Each side of a welding robot's wrist has a toothed belt that must be kept free of spatter and dust, and reached quickly for service.

- The frame's side face is an oval about 215 × 75 mm. Take x along it from the front pulley's axis.
- Pulleys and shaft ends stand up to 21 mm above the face. The front pulley is up to 28 mm across. The rear one is 26 mm across, at x = −93 on one side and −138 on the other.
- M3 threads in the face lie at x = −168 on the centre line, and at x = −50, 25 mm to each side.
- A sponge strip 3 mm wide and 1.5 mm thick lies under the rim and should be pressed to 1 mm.
- The material must not keep burning after a spark.
- 600 a year, two per robot; one shape should fit both sides.

At 600 a year of one symmetrical shape, a simple mould is worth having. Flame-retardant PC-ABS stands knocks and puts itself out.

The cover is an oval of 210 × 70 mm, 24 mm high, with a 2.2 mm wall. Lifted 1 mm off the frame, its roof lies 1 + 24 − 2.2 = 22.8 mm up, which clears the tallest shaft end by 1.8 mm.

Three bosses take the screws. Their feet stand 1 mm below the rim and meet the metal, so the sponge is pressed to 1 mm however hard the screws are turned. The heads sink into 7.2 mm wells, on floors 2 mm above the rim.

Walls have 3° of draft and every opening faces the mould's pull, so two plates suffice without slides. The parting line and gate sit 2 mm above the rim, where flash can't lift the seal.

The part in build123d (millimetres):

```python
"""Wrist cover."""

import math
from build123d import *

DRAFT = 1.5


def top(z, x=0, y=0):
    return Plane((x, y, z), (1, 0, 0), (0, 0, 1))


def under(z, x=0, y=0):
    return Plane((x, y, z), (1, 0, 0), (0, 0, -1))


CLEAR = {2: 2.4, 3: 3.4, 4: 4.5, 5: 5.5, 6: 6.6, 8: 9, 10: 11, 16: 18}
CENTRE = ((0, 0),)


def eased(points):
    """A chain of (u, v, size) corners as (u, v, radius) steps: a positive size chamfers the corner, a negative one rounds it."""
    steps = []
    for before, p, after in zip([None, *points], points, [*points[1:], None]):
        size = p[2] if len(p) > 2 else 0
        if not size:
            steps.append((p[0], p[1], 0))
            continue
        corner = Vector(*p[:2])
        a, b = (Vector(*before[:2]) - corner).normalized(), (Vector(*after[:2]) - corner).normalized()
        reach = size if size > 0 else -size / math.tan(math.radians(a.get_angle(b)) / 2)
        start, end = corner + a * reach, corner + b * reach
        steps += [(start.X, start.Y, 0), (end.X, end.Y, 0 if size > 0 else math.copysign(size, b.cross(a).Z))]
    return steps  # a positive radius turns left


def closed(points):
    """The steps round a closed outline."""
    return eased([points[-1][:2], *points, points[0][:2]])[1:-1]


def anticlockwise(points):
    area = sum(a[0] * b[1] - b[0] * a[1] for a, b in zip(points, [*points[1:], points[0]]))
    return list(points) if area > 0 else list(points)[::-1]


def outline(points):
    """A sketch inside a closed chain of corners."""
    steps = closed(anticlockwise(points))
    with BuildSketch() as sketch:
        with BuildLine():
            for a, b in zip([steps[-1], *steps], steps):
                if b[2]:
                    RadiusArc(a[:2], b[:2], -b[2])
                elif math.dist(a[:2], b[:2]) > 1e-6:
                    Line(a[:2], b[:2])
        make_face()
    return sketch.sketch.face()


def turned(outside, inside=()):
    """A body about z from its outside and its bore, each a list of (diameter, z, chamfer or -radius) with z rising."""
    inside = inside or [(0, outside[0][1]), (0, outside[-1][1])]
    with BuildPart() as part:
        revolve(Plane.XZ * outline([(p[0] / 2, *p[1:]) for p in (*outside, *inside[::-1])]), Axis.Z)
    return part.part


def drafted(shape, up, down, edge=0, draft=DRAFT):
    """A sketch drawn out to both sides of its parting, with draft and rounded edges."""
    with BuildPart() as part:
        extrude(shape, up, dir=(0, 0, 1), taper=draft)
        if down:
            extrude(shape, down, dir=(0, 0, -1), taper=draft)
        if edge:
            ends = part.faces().filter_by(Plane.XY).sort_by(Axis.Z)
            fillet([*ends[-1].edges(), *(ends[0].edges() if down else ())], edge)
    return part.part


def put(face, shape, mode=Mode.ADD, at=CENTRE):
    """Adds a feature to the part in hand, or cuts it, at each point of a face."""
    add([face.location * Pos(*p) * shape for p in at], mode=mode)


FRAME_SPAN = 140
OVAL_R, OVAL_H, OVAL_WALL = 35, 24, 2.2
OVAL_LIFT = 1
OVAL_SCREWS = [(-168, 0), (-50, 25), (-50, -25)]
OVAL_SEAT, OVAL_BOSS, OVAL_DRAFT, OVAL_EDGE = 2, 10, 3, 5
OVAL_PARTING = 2  # the parting line and the gate lie this far above the rim, clear of the seal


def oval(less=0):
    with BuildSketch() as sketch:
        with Locations((-FRAME_SPAN / 2, 0)):
            SlotCenterToCenter(FRAME_SPAN, 2 * (OVAL_R - less))
    return sketch.sketch.face()


def oval_outside():
    with BuildPart() as part:
        put(top(OVAL_PARTING), drafted(oval(), OVAL_H - OVAL_PARTING, 0, OVAL_EDGE, OVAL_DRAFT))
        put(under(OVAL_PARTING), drafted(oval(), OVAL_PARTING, 0, 0, OVAL_DRAFT))
    return part.part


def oval_pins():
    """The wells and holes of the cover's screws."""
    with BuildPart() as part:
        put(top(0), turned([(CLEAR[3], -OVAL_LIFT), (CLEAR[3], OVAL_SEAT), (7.2, OVAL_SEAT), (7.6, OVAL_H)]), at=OVAL_SCREWS)
    return part.part


def oval_feet():
    with BuildPart() as part:
        put(top(0), turned([(7.6, -OVAL_LIFT), (7.8, 0)]), at=OVAL_SCREWS)
    return part.part


def oval_inside():
    with BuildPart() as part:
        add(drafted(oval(OVAL_WALL - OVAL_PARTING * math.tan(math.radians(OVAL_DRAFT))), OVAL_H - OVAL_WALL, 0, OVAL_EDGE - OVAL_WALL, OVAL_DRAFT))
        roof_z = OVAL_H - OVAL_WALL
        put(top(0), turned([(OVAL_BOSS, 0), (OVAL_BOSS + 1, roof_z - 0.9, -0.6), (OVAL_BOSS + 2.6, roof_z + 0.1)]), Mode.SUBTRACT, OVAL_SCREWS)
    return part.part


with BuildPart() as part:
    add([oval_outside(), oval_feet()])
    add([oval_inside(), oval_pins()], mode=Mode.SUBTRACT)

result = part.part
```
